A costumed robot greets guests at galas, and its crown must read as one from across a hall under stage light. It is held by a round foam pad, 51 mm across, on top of the head. Only that pad carries it through steps, turns and knocks, so it must be light. The head's top is 1,320 mm above the floor, and the robot may stand no higher than 1,600 mm. The firm makes 1,500 robots a year, each with one crown.

From a distance the outline counts, so I make the crown tall and narrow: 131 mm high on a ring 52 mm across, with eight points above a 13 mm band. The robot then ends about 150 mm below its height limit.

It starts as one flat strip of brass C260, 0.5 mm thick and about 162 mm long. A laser cuts the points and the openwork in one pass, and all cut edges are deburred while the strip is flat. It is then rolled, soldered end to end, given a bead on each point and gilded. Brass rolls easily and takes gilding well. The ring's inside is 51 mm, so it fits round the pad and is bonded there.

The gaps and the openwork take away more than half the sheet. About 8,000 mm² remain, or 35 g. Eight beads add about 8 g, which makes 43 g, still little for a foam pad.

Each point ends in a 6 mm brass bead, for the sake of the guests. Without it, the tip would be bare sheet 0.5 mm thick and about 1.7 mm wide, some 1,450 mm above the floor, where a guest who leans in has his or her eyes. That is less than 1 mm² of sharp metal, while the bead's cross-section is 28 mm². A bead can still bruise, but it has no edge to cut with. It has a 0.6 mm slit to its middle, slips over the tip and is soldered there, and the solder fills the slit. The beads add 3 mm of height.

CAD program (FreeCAD, mm):

```python
"""Crown."""

import FreeCAD as App
import Part
from FreeCAD import Vector


def outline(points, y):
    """A face through corners (x, z), at y."""
    corners = [Vector(x, y, z) for x, z in points]
    return Part.Face(Part.makePolygon(corners + corners[:1]))


def both_sides(half):
    """Corners of an outline that is symmetric about x = 0."""
    return [*half, *((-x, z) for x, z in half[::-1] if x)]


def make_ring(outside, bore, z0, z1):
    base = Vector(0, 0, z0)
    return Part.makeCylinder(outside / 2, z1 - z0, base).cut(Part.makeCylinder(bore / 2, z1 - z0, base))


CROWN_D, CROWN_SHEET, CROWN_POINTS, CROWN_BAND = 52, 0.5, 8, 13
CROWN_HIGH = 128  # to the tips of the sheet, which are the middles of the beads
CROWN_BEAD = 6  # solid brass, slit to its middle, slipped over each tip and soldered; it keeps the sheet's end from guests' eyes
CROWN_GAP = [(4.5, CROWN_BAND), (6.5, 20), (1.5, 30), (3, 46), (7, 74), (8.3, 112), (6.6, 119), (9.2, CROWN_HIGH + 0.5)]  # half of the gap between two points
CROWN_EYES = [  # openwork in points and band: one half, and its place from gap to gap
    *((eye, 0.5) for eye in ([(0, 20), (3, 31), (0, 52)], [(0, 56), (1.5, 62), (0, 72)])),
    *(([(0, z - 1.3), (0.9, z), (0, z + 1.3)], 0.5 + side * (86 - z) / 200) for z in range(30, 51, 5) for side in (1, -1)),
    *(([(0, 3), (2.6, 6.5), (0, 10)], k / 6) for k in (1, 3, 5)),
]

crown = make_ring(CROWN_D, CROWN_D - 2 * CROWN_SHEET, 0, CROWN_HIGH)

windows = []
for half, turn in ((CROWN_GAP, 0), *CROWN_EYES):
    window = outline(both_sides(half), 5 - CROWN_D / 2).extrude(Vector(0, -6, 0))
    for k in range(CROWN_POINTS):
        windows.append(window.rotated(Vector(0, 0, 0), Vector(0, 0, 1), (k + turn) * 360 / CROWN_POINTS))
crown = crown.cut(windows)

tip = App.Placement(Vector(0, (CROWN_SHEET - CROWN_D) / 2, CROWN_HIGH), App.Rotation(Vector(1, 0, 0), 90))
beads = []
for k in range(CROWN_POINTS):
    bead = Part.makeSphere(CROWN_BEAD / 2)
    bead.Placement = App.Placement(Vector(0, 0, 0), App.Rotation(Vector(0, 0, 1), (k + 0.5) * 360 / CROWN_POINTS)) * tip
    beads.append(bead)
crown = crown.fuse(beads).removeSplitter()

result = crown
Part.show(result)
```
